A torch lifter's round ram, 60 mm in diameter, is carried at two heights 150 mm apart; this part joins it to its linear guides at each. From the ram's axis, two ball blocks lie at x = ±53 mm, their faces 19 mm behind it. Each is 34 mm wide and has M4 threads, 6 mm deep, 13 mm to either side of its middle. The plate that holds the guides lies 43 mm behind the axis, and the lifter is 146 mm wide inside. In front, the ram has an M8 thread at each height. An 8 kg torch hangs 123 mm ahead of the axis, and the ram mustn't turn. Make 160 a year.

The torch's moment is 80 × 0.123 = 9.8 N m, or 66 N at each height, so stiffness and location matter more than strength. I mill the yoke from 6061 plate, 24 mm thick, to keep the moving mass low.

The ram passes a bore of 60.03 mm. An M8 screw through the front wall draws it hard against the bore and, being in the ram's own thread, also stops it turning.

Behind, the ring bulges to a radius of 36 mm between the two blocks. That leaves 6 mm of wall round the ram and 7 mm of air to the plate. The wings are 143 mm across, which covers the outer screws at 66 mm and clears the lifter's sides by 1.5.

The wings are 60 mm deep, so the M4 screws sit in 8 mm counterbores that leave 35 mm of grip. M4 x 40 screws then enter the blocks by 5 mm and don't bottom.

CAD program (FreeCAD, mm):

```python
"""Ram yoke."""

import FreeCAD as App
import Part
from FreeCAD import Vector

SHORT_BLOCK_H = 24
SHORT_BLOCK_SCREWS = (-13, 13)
PLATE_T = 12
RAM_Y = -155
RAM_D = 60
MID_Y = -100
LIFTER_RAILS = (-53, 53)
YOKE_W = 143
YOKE_T = 24
YOKE_R = 36
YOKE_FRONT = 41
YOKE_GRIP = 35
YOKE_BACK = MID_Y - PLATE_T - SHORT_BLOCK_H - RAM_Y
YOKE_SCREWS = [x + step for x in LIFTER_RAILS for step in SHORT_BLOCK_SCREWS]
UP = Vector(0, 0, 1)
FRONT = Vector(0, -1, 0)
CLEAR = {3: 3.4, 4: 4.5, 5: 5.5, 6: 6.6, 8: 9, 12: 13.5, 16: 17.5}


def drill(shape, d, places, depth, way):
    """Bores from faces that look the given way."""
    return shape.cut([Part.makeCylinder(d / 2, depth, place, -way) for place in places])


def seat(shape, d, places, depth, way):
    """Bores with a lead-in chamfer of 0.5."""
    shape = drill(shape, d, places, depth, way)
    return shape.cut([Part.makeCone(d / 2 + 0.5, d / 2, 0.5, place, -way) for place in places])


def yoke_blank():
    block = Part.makeBox(YOKE_W, YOKE_BACK + YOKE_FRONT, YOKE_T,
                         Vector(-YOKE_W / 2, -YOKE_FRONT, -YOKE_T / 2))
    boss = Part.makeCylinder(YOKE_R, YOKE_T, Vector(0, 0, -YOKE_T / 2))
    blank = block.fuse(boss).removeSplitter()
    corners = [e for e in blank.Edges
               if e.BoundBox.ZLength > YOKE_T / 2 and abs(e.CenterOfMass.x) < YOKE_R - 0.01]
    return blank.makeFillet(8.5, corners)


mouths = [Vector(x, -YOKE_FRONT, 0) for x in YOKE_SCREWS]
yoke = yoke_blank()
yoke = seat(yoke, RAM_D + 0.03, [Vector(0, 0, YOKE_T / 2)], YOKE_T, UP)
yoke = drill(yoke, 8.2, [Vector(0, -YOKE_FRONT, 0)], YOKE_FRONT, FRONT)
yoke = drill(yoke, CLEAR[4], mouths, YOKE_FRONT + YOKE_BACK, FRONT)
yoke = drill(yoke, 8, mouths, YOKE_FRONT + YOKE_BACK - YOKE_GRIP, FRONT)

result = yoke.removeSplitter()
Part.show(result)
```
